- Holds a toothed rod in mesh with a servo pinion while the rod rocks through about 7°, in a prosthetic hand.
- Datum: pinion axis, at the top of the servo's boss; z outward, y toward the rod.
- Pinion: plain hub 7.5 mm across from z = 0.7 to 5.2, then teeth to z = 7.7. A 7 mm screw head covers their end.
- Rod: steel, 2 mm thick, lying beside the teeth; its back is 5.85 mm from the axis. It slides 15 mm, and is pushed in endways when the hand is built.
- Room: palm floor 6.1 mm from the axis on the −y side, cover 9.9 mm on the +y side.
- Load: the teeth push the rod away with 24 N in use, 67 N at stall.
- Grease is allowed; no water.
- Yearly need: 80.

The guide has to follow the rod's slope, so it turns freely on the pinion's own hub. Mesh then depends on one distance within one piece: from the bore to the shoe behind the rod. The bore is reamed to 7.6 mm in a jig that bears on the shoe, which takes the printing error out of that distance. Printed at its finished size, the bore would leave the reamer nothing to cut, and the error would stay. So the model is the piece as printed, with a bore of 7.2 mm: 0.2 mm stands all round for the reamer. The lead-in at the bore's mouth is 8.2 mm across, so 0.3 mm of it is left all round after reaming.

Sintered nylon slides well on greased steel. The ring is 10.8 mm across, which clears the floor by 0.7 mm, and 4.9 mm long, starting 0.3 mm above the servo's boss.

The shoe stands 5.95 mm from the axis, 0.1 mm behind the rod, and is 8 mm long and 2 mm thick. It rises 2.5 mm beyond the ring, across the width of the teeth. At stall its root sees 67 × 1.25 / (8 × 2² / 6) = 16 MPa. The shoe's inner corners are chamfered by 0.6 mm to lead the rod in.

The model, in CadQuery:

```python
"""Rack guide. Z = 0 is the servo's underside, 28.5 mm below the brief's datum; the axes point as in the brief. It rides on the pinion's hub, and its greased shoe bears on the rack's back. Drawn as printed, before its bore is reamed"""

import cadquery as cq

SIDE_PLAY, LEAD_IN = 0.3, 0.3
SHOULDER_L = 2.5
EYE_R = 2.7
MICRO_BOSS_Z = 28.5
HORN_TOP = 33.7
MODULE = 0.5
PINION_TEETH = 12
PINION_SHIFT = 0.3
PINION_R = MODULE * PINION_TEETH / 2
PINION_TOP = HORN_TOP + SHOULDER_L
RACK_LINE = PINION_R + PINION_SHIFT * MODULE  # from the pinion's axis to the rack's pitch line, which runs through its eye
GUIDE_R, GUIDE_BORE, GUIDE_L, GUIDE_T, GUIDE_PLAY = 5.4, 7.6, 8, 2, 0.1
REAM_STOCK = 0.2  # all round the bore, which is reamed to GUIDE_BORE in a jig that bears on the shoe
GUIDE_FOOT = MICRO_BOSS_Z + SIDE_PLAY


def eased_hole(workplane, diameter, depth=None, stock=0.0):
    """A hole with a lead-in at its mouth; stock is left all round for a reamer."""
    return workplane.cskHole(diameter - 2 * stock, diameter + 2 * LEAD_IN, 90, depth)


shoe = RACK_LINE + EYE_R + GUIDE_PLAY
foot = cq.Workplane("XY", origin=(0, 0, GUIDE_FOOT))
guide = (
    foot.circle(GUIDE_R)
    .extrude(HORN_TOP - GUIDE_FOOT)
    .union(foot.box(GUIDE_L, shoe + GUIDE_T, HORN_TOP - GUIDE_FOOT, centered=(True, False, False)))
)
plan = (
    cq.Workplane("XY", origin=(0, shoe, HORN_TOP))
    .box(GUIDE_L, GUIDE_T, PINION_TOP - HORN_TOP, centered=(True, False, False))
    .edges("|Z and <Y")
    .chamfer(2 * LEAD_IN)
)
guide = guide.union(plan)
guide = eased_hole(
    guide.faces("<Z").workplane(origin=(0, 0, GUIDE_FOOT)),
    GUIDE_BORE,
    HORN_TOP - GUIDE_FOOT,
    REAM_STOCK,
)

result = guide
```
